- Stiffens a robot scrubber's 2 mm steel chassis plate where a lifting brush deck is guided.
- Datum: the lift screw's axis on the chassis plate's underside; x across, y to the rear.
- Two guide bushes, 20 mm across, pass up through part and chassis at x = -88 and +72. Their flanges, 24 wide and 43 long, seat below. Each has M4 screws 16 mm ahead and behind.
- The lift motor stands on the chassis: M3 screws from below on a 31 mm square, with an 8 mm lead screw on the axis.
- A switch hangs below at x = -29.5, on M3 screws at y = ±9.
- Load: a snagged deck pushes each bush with 145 N fore or aft, 148 mm below its flange.
- Room: a moving bridge rises to 6 mm under the chassis, and leads cross 5 mm under it; cable ties and a lead's grommet sit beyond y = ±30.
- Wet underside. 1,500 a year.

145 N at 148 mm is 21 N m on each bush, too much to leave to a 2 mm sheet alone. I add a flat plate of 3 mm mild steel under it. Bending stiffness goes with thickness cubed, so the pair is (27 + 8) / 8 = 4.4 times as stiff as the chassis plate by itself. That holds only where the two overlap. Ahead and behind, the 2 mm sheet still bends alone, but the plate spreads the load over its 190 mm width instead of 24 mm at each flange. The plate leaves 3 mm to the bridge. The heads of the lift motor's screws hang in that gap, so they must be button heads: these are 1.65 mm high and leave 1.35 mm, where 3 mm socket heads would touch.

At 190 × 48 mm it reaches just past both bush flanges, and it stays clear of the cable ties and the grommet. One piece under both bushes and the motor also puts all their holes in a single laser cut, so rods and screw stay in line. The bush holes are 20.4 mm. The hole on the axis is 14 mm and lets the lead screw through freely. There are no bends. Powder coat keeps the wet underside from rusting.

CAD program (FreeCAD, mm):

```python
"""Lift plate. It spreads a knock on the deck from the guide bushes into the chassis plate.

The lift screw's axis is at x = -12, y = 1 here, and the chassis plate's underside at z = 151.
"""

import math
import FreeCAD as App
import Part
from FreeCAD import Vector

WALL = 3  # of the moulded cover that lies on the chassis plate
SEAM_LOW = 156
SHEET = 2
PLATE_TOP = SEAM_LOW - WALL
PLATE_UNDER = PLATE_TOP - SHEET
LIFT_X = -12
LIFT_Y = 1
RODS_X = (-100, 60)
BRIDGE_HALF = 22
BUSH_D = 20
BUSH_PITCH = 32
HOME_AT = (LIFT_X - BRIDGE_HALF - 7.5, LIFT_Y)  # a proximity switch sees the raised bridge
LIFT_PLATE_T = 3
SIDES = (-1, 1)


def polar(radius, degrees, centre=(0, 0)):
    return centre[0] + radius * math.cos(math.radians(degrees)), centre[1] + radius * math.sin(math.radians(degrees))


def block(x0, x1, y0, y1, z0, z1, radius):
    box = Part.makeBox(x1 - x0, y1 - y0, z1 - z0, Vector(x0, y0, z0))
    return box.makeFillet(radius, [e for e in box.Edges if e.BoundBox.ZLength > (z1 - z0) / 2])


def holes(points, z, d, depth):
    return [Part.makeCylinder(d / 2, depth, Vector(x, y, z)) for x, y in points]


def grid(u, v, across, high):
    return [(u + a * across / 2, v + b * high / 2) for a in SIDES for b in SIDES]


def ring_of(count, radius, start=0, centre=(0, 0)):
    return [polar(radius, start + 360 * k / count, centre) for k in range(count)]


CLEAR = {3: 3.4, 4: 4.5, 5: 5.5, 6: 6.6, 8: 8.4}  # clearance holes
ROD_PLACES = [(x, LIFT_Y) for x in RODS_X]
LIFT_SCREWS = grid(LIFT_X, LIFT_Y, 31, 31)  # NEMA 17
BUSH_SCREWS = [p for at in ROD_PLACES for p in ring_of(2, BUSH_PITCH / 2, 90, at)]
HOME_SCREWS = ring_of(2, 9, 90, HOME_AT)
LIFT_SEAT = PLATE_UNDER - LIFT_PLATE_T

plate = block(RODS_X[0] - 15, RODS_X[1] + 15, LIFT_Y - 24, LIFT_Y + 24, LIFT_SEAT, PLATE_UNDER, 10)
for points, d in ((ROD_PLACES, BUSH_D + 0.4), (BUSH_SCREWS, CLEAR[4]), (LIFT_SCREWS + HOME_SCREWS, CLEAR[3]), ([(LIFT_X, LIFT_Y)], 14)):
    plate = plate.cut(holes(points, LIFT_SEAT, d, LIFT_PLATE_T))

result = plate
Part.show(result)
```
